Four batteries stand side by side, 65 mm apart, behind a flat steel cover. Their terminal faces are 9.5 mm from its inner face, and the terminals in that gap must never touch it.

We want a part fixed to the cover that stops the batteries near their tops. The free strip above the terminals is 13 mm high and 260 mm long for the four. If the module is laid on its side, each battery leans there with up to 25 N. The batteries can give off warm gas, which has to rise through the same strip to vents in the roof.

No holes in the cover, please: its outside slides in a bay. The plastic must be V-0, for 0 to 40 °C indoors plus the batteries' own warmth. Two go into each module, so 40,000 a year.

A solid bar would stop the batteries but also the gas. So the rail is a thin strip with four separate buttresses, one for each battery, 40 mm long at 65 mm pitch. The 25 mm between them stays open for gas.

The strip is 260 × 11 × 1.5 mm and fits the free height with 2 mm to spare. The whole rail is 9.3 mm deep, 0.2 mm less than the gap, so the cover goes on without scraping and the batteries stop before their terminals reach the steel. The adhesive has to fit into that 0.2 mm too: a transfer tape 0.05 mm thick leaves 0.15 mm, but a foam tape would be too thick.

Each buttress is hollow from the back with 1.5 mm walls. That avoids sink marks and long cooling, and still leaves about 1,970 mm² of flat back for adhesive, which spares the cover any holes.

The material is V-0 PC-ABS: tough, and warm enough in rating for this place. With 1° of draft and no undercuts it comes from a plain two-plate mould. The buttress crowns are rounded by 1.5 mm so that a battery's edge slides past.

The model, in FreeCAD:

```python
"""Side rail."""

import math

import FreeCAD as App
import Part
from FreeCAD import Vector

WIDTH = 109
SHEET = 1
LEFT = -WIDTH / 2
STEP_X = -45
DRAFT = 1
BLOCK_W = 65
GROUP = 4
FACE_X, GROUP_L = STEP_X + SHEET, GROUP * BLOCK_W  # the terminal faces, 9.5 from the cover's inner face, and the length of the row
RAIL_H = 11
RAIL_DEPTH = FACE_X - LEFT - SHEET - 0.2
RAIL_WALL = 1.5
BUTTRESS = (40, 9)


def rounded_rect(length, width, radius, z):
    x, y = length / 2, width / 2
    cx, cy = x - radius, y - radius
    up = Vector(0, 0, 1)
    return Part.Wire([
        Part.makeLine(Vector(-cx, -y, z), Vector(cx, -y, z)),
        Part.makeCircle(radius, Vector(cx, -cy, z), up, 270, 360),
        Part.makeLine(Vector(x, -cy, z), Vector(x, cy, z)),
        Part.makeCircle(radius, Vector(cx, cy, z), up, 0, 90),
        Part.makeLine(Vector(cx, y, z), Vector(-cx, y, z)),
        Part.makeCircle(radius, Vector(-cx, cy, z), up, 90, 180),
        Part.makeLine(Vector(-x, cy, z), Vector(-x, -cy, z)),
        Part.makeCircle(radius, Vector(-cx, -cy, z), up, 180, 270),
    ])


def drafted_block(length, width, radius, z, height):
    inset = height * math.tan(math.radians(DRAFT))
    bottom = rounded_rect(length, width, radius, z)
    top = rounded_rect(length - 2 * inset, width - 2 * inset, radius - inset, z + height)
    return Part.makeLoft([bottom, top], True, True)


depth = RAIL_DEPTH - RAIL_WALL
buttress = drafted_block(*BUTTRESS, 2.5, RAIL_WALL, depth)
top_edges = [e for e in buttress.Edges if e.CenterOfMass.z > RAIL_DEPTH - 0.01]
buttress = buttress.makeFillet(RAIL_WALL, top_edges)
pocket = drafted_block(*[size - 2 * RAIL_WALL for size in BUTTRESS], 1, 0, depth)

blocks = [Vector((i - (GROUP - 1) / 2) * BLOCK_W, 0, 0) for i in range(GROUP)]
rail = Part.Face(rounded_rect(GROUP_L, RAIL_H, 2, 0)).extrude(Vector(0, 0, RAIL_WALL))
rail = rail.multiFuse([buttress.translated(p) for p in blocks])
rail = rail.cut([pocket.translated(p) for p in blocks]).removeSplitter()

result = rail
Part.show(result)
```
